Cover the left drive wheel of a robot vacuum and hold down its swing arm. From the pivot axis at the well's inner face, the well's rim, level with the axis, runs 47 mm outward, 93.5 back and 18 forward, with screw posts (out, forward) at 23, −97.5; 16, 22 and 51, −41. The arm has journals of 28.4 mm at the inner wall and 6 mm at the outer; a 34 mm radius tyre, 4 to 22 out, turns 55.1 behind; a gear housing of 22 mm radius lies outside it, and 18 N must be stopped above that housing. An upright lever, 8 × 3.5 mm, 41.8 out, swings 28° back and is pulled by a 13.5 N spring anchored 86 behind and 30.5 up; a switch 12.8 × 15 mm, 18.5 up, watches it from ahead. The deck is 38.5 up; 60,000 a year.

The hood is bearing cap, stop and spring anchor at once, which saves brackets. It is moulded in ABS with walls of 1.8 mm and drawn upward from the rim.

Over the wheel it arches at 35.6 mm inside radius, 1.6 mm clear of the tyre. The top of the arch is 37.4 mm up, just under the deck. Elsewhere the roof is lower, which leaves room for lever, spring and switch on top.

Half bores of 28.8 and 6.3 mm close the pivots. A pad under the roof meets the gears' case 22 mm above the axle, so part of the robot's weight passes there into three flanges 2 mm thick, each with one screw. The lever comes up through a slot whose rear end stops the wheel's drop.

The spring's eye sits on a 4.2 mm neck above a boss of 7.2 mm. The pull bends the boss at its root by 13.5 × 6.2 = 84 N mm, about 2.3 MPa.

The part in build123d (millimetres):

```python
"""Left wheel hood, drawn as the right one and mirrored at the end.

x = 0 is the robot's middle and z = 0 the floor; y is forward, and outward is -x once mirrored.
The pivot axis meets the well's inner face at (-102, 51, 34).
"""

from math import radians, tan
from build123d import *

DRAFT = 0.6
WALL = 2.0
THIN = 1.8
ROOT_R, CORNER_R = WALL / 2, 1.5  # inside corners: where a wall stands on a floor, and where two walls meet
SMALL_PILOT = 1.75
SMALL_BOSS = 5.0
SIDES = (1, -1)
SWITCH_HOLES = 4.2
SWITCH_SPARE = 0.6
LIFT_L = 15
PINION_TEETH = 12
WHEEL_TEETH = 46
FINE, MEDIUM, COARSE = 0.5, 0.6, 0.8
CENTRES = (PINION_TEETH + WHEEL_TEETH) / 2
WHEEL_R = 34
PIVOT_Y, ARM_X, DROP = 51, 125, 28  # the wheel drops 26
FIRST_X = CENTRES * FINE
SECOND_X = FIRST_X + CENTRES * MEDIUM
AXLE_X = SECOND_X + CENTRES * COARSE
AXLE_Y = PIVOT_Y - AXLE_X
CASE_R, CASE_H = (15, 22), 17
JOURNAL_D, TRUNNION_D = 28.4, 6
LEVER_W = 8
LEVER_T = 3.5
LEVER_X = ARM_X + CASE_H + LEVER_T / 2
WELL_X, WELL_Y = (102, 149), (-42.5, 69)
HOOD_Z = 52.5
HOOD_LUGS = [(125, -46.5), (118, 73), (153, 10)]
ANCHOR_Y, ANCHOR_Z, ANCHOR_D, NECK_D = -35, 65.2, 7.1, 4.2
LIFT_SWITCH = (142.4, PIVOT_Y + LEVER_W / 2 + 0.5 + SWITCH_SPARE)
LIFT_SCREWS = [(LIFT_SWITCH[0] + s * SWITCH_HOLES, LIFT_SWITCH[1] + LIFT_L / 2) for s in SIDES]
ALONG_X = Plane.YZ
CUT = Mode.SUBTRACT


def box(x0, x1, y0, y1, r=0):
    with BuildSketch() as s, Locations(((x0 + x1) / 2, (y0 + y1) / 2)):
        RectangleRounded(abs(x1 - x0), abs(y1 - y0), r) if r else Rectangle(abs(x1 - x0), abs(y1 - y0))
    return s.sketch


def disc(d, *places):
    with BuildSketch() as s, Locations(*(places or [(0, 0)])):
        Circle(d / 2)
    return s.sketch


def polygon(*points):
    area = sum(a[0] * b[1] - a[1] * b[0] for a, b in zip(points, points[1:] + points[:1]))
    with BuildSketch() as s:
        Polygon(*(points if area > 0 else points[::-1]), align=None)
    return s.sketch


def prism(outline, start, end, draft=DRAFT, on=Plane.XY):
    """An outline drawn from start to end, narrowing by the draft on its way."""
    solids = []
    for face in outline.faces():
        solid = Solid.extrude(face.moved(Pos(0, 0, start)), (0, 0, end - start))
        if draft:
            walls = [f for f in solid.faces() if abs(f.normal_at().Z) < 0.5]
            solid = solid.draft(walls, Plane((0, 0, start), z_dir=(0, 0, end - start)), draft)
        solids.append(solid.moved(on.location))
    return Part(solids)


def pad(outline, start, end, draft=DRAFT, on=Plane.XY, mode=Mode.ADD):
    add(prism(outline, start, end, draft, on), mode=mode)


def pocket(outline, mouth, floor, draft=DRAFT, on=Plane.XY):
    pad(outline, mouth, floor, draft, on, CUT)


def rounded(room, mouth):
    """A pocket's room with its corners rounded: first those that run up to its mouth, which lies at this height, then those of its floor."""
    def ends_in_mouth(edge):
        return sum(abs((edge @ t).Z - mouth) < 0.01 for t in (0, 1))

    solids = []
    for solid in room.solids():
        corners = [e for e in solid.edges() if ends_in_mouth(e) == 1 and kinked(solid, e)]
        solid = solid.fillet(CORNER_R, corners) if corners else solid
        solids.append(solid.fillet(ROOT_R, [e for e in solid.edges() if not ends_in_mouth(e) and kinked(solid, e)]))
    return Part(solids)


def kinked(solid, edge):
    """Whether two faces meet steeply at an edge."""
    normals = [face.normal_at(edge @ 0.5) for face in solid.faces() if edge in face.edges()]
    return normals[0].get_angle(normals[-1]) > 10


def turned(*profile, at=(0, 0), on=Plane.XY):
    """A profile of (radius, height) revolved about an upright through at."""
    solid = Solid.revolve(polygon(*profile).face().moved(Plane.XZ.location), 360, Axis.Z)
    return solid.moved(on.location * Pos(*at))


def pilots(d, places, mouth, floor, on=Plane.XY, draft=DRAFT):
    """Cored holes for screws, with a lead-in; d holds halfway down."""
    way, taper = 1 if floor > mouth else -1, (abs(floor - mouth) - 0.4) / 2 * tan(radians(draft))
    add([turned((0, mouth), (d / 2 + taper + 0.25, mouth), (d / 2 + taper, mouth + way * 0.4), (d / 2 - taper, floor), (0, floor), at=p, on=on) for p in places], mode=CUT)


def holes(d, places, start, end, on=Plane.XY):
    pocket(disc(d, *places), start, end, 0, on)


def wheel_well(inset=0):
    return box(WELL_X[0] + inset, WELL_X[1] - inset, WELL_Y[0] + inset, WELL_Y[1] - inset, 4 - inset)


def hood_webs(width):
    """From the wall of a wheel's well to each of its hood's screws."""
    (ax, ay), (bx, by), (cx, cy), half = *HOOD_LUGS, width / 2
    return [box(ax - half, ax + half, ay + 1, WELL_Y[0] + 0.5), box(bx - half, bx + half, WELL_Y[1] - 0.5, by - 1), box(WELL_X[1] - 0.5, cx - 1, cy - half, cy + half)]


def saddles():
    """The half bearings of a wheel arm's two journals, cut from chassis and hood alike."""
    axis = (PIVOT_Y, WHEEL_R)
    return [prism(disc(JOURNAL_D + 0.4, axis), WELL_X[0] - 1, WELL_X[0] + 4, 0, ALONG_X), prism(disc(TRUNNION_D + 0.3, axis), WELL_X[1] - 4, WELL_X[1] + 1, 0, ALONG_X)]


def hood_form(inset=0):
    arm = polygon((-50, 20), (80, 20), (80, HOOD_Z - inset), (40, HOOD_Z - inset), (0, 58.3 - inset), (-50, 58.3 - inset))
    wheel = prism(disc(2 * (WHEEL_R + 3.4 - inset), (AXLE_Y, WHEEL_R)), 90, 140, 0, ALONG_X) & prism(box(80, ARM_X + 2.4 - inset, -60, 60), WHEEL_R - 1, 80)
    return (prism(arm, 90, 160, 0, ALONG_X) + wheel) & prism(wheel_well(inset), WHEEL_R, 80)


def hood_room():
    return rounded(hood_form(THIN), WHEEL_R)


def make_right_wheel_hood():
    lever = Pos(PIVOT_Y, WHEEL_R) * Rot(0, 0, DROP) * box(-LEVER_W / 2, 30, 0, 40) & box(0, PIVOT_Y + LEVER_W / 2 + 0.4, HOOD_Z - 3, 60)
    with BuildPart() as p:
        add(hood_form())
        pad(disc(7.4, *HOOD_LUGS), WHEEL_R, WHEEL_R + WALL, 0)
        pad(Sketch() + hood_webs(14), WHEEL_R, WHEEL_R + WALL, 0)
        add(hood_room(), mode=CUT)
        pad(box(ARM_X + 3, ARM_X + 15, AXLE_Y - 2, AXLE_Y + 2), 57, WHEEL_R + CASE_R[1], 0)  # the arm's upper stop
        pad(disc(ANCHOR_D + 0.1, (LEVER_X, ANCHOR_Y)), 57.5, ANCHOR_Z - 1.4)
        pad(disc(NECK_D, (LEVER_X, ANCHOR_Y)), ANCHOR_Z - 1.4, ANCHOR_Z)  # for the spring's eye
        pilots(SMALL_PILOT, [(LEVER_X, ANCHOR_Y)], ANCHOR_Z, 57.8)
        pad(disc(SMALL_BOSS - 0.4, *LIFT_SCREWS), HOOD_Z - 1, HOOD_Z - 5.4)
        pilots(SMALL_PILOT, LIFT_SCREWS, HOOD_Z, HOOD_Z - 5.4)
        pocket(lever, LEVER_X - LEVER_T / 2 - 0.6, LEVER_X + LEVER_T / 2 + 0.6, 0, ALONG_X)  # the slot's end is the lower stop
        add(saddles(), mode=CUT)
        holes(3.2, HOOD_LUGS, WHEEL_R, WHEEL_R + WALL)
    return p.part


shape = make_right_wheel_hood()

with BuildPart() as p:
    add(shape)
    mirror(about=Plane.YZ, mode=Mode.REPLACE)

result = p.part
```
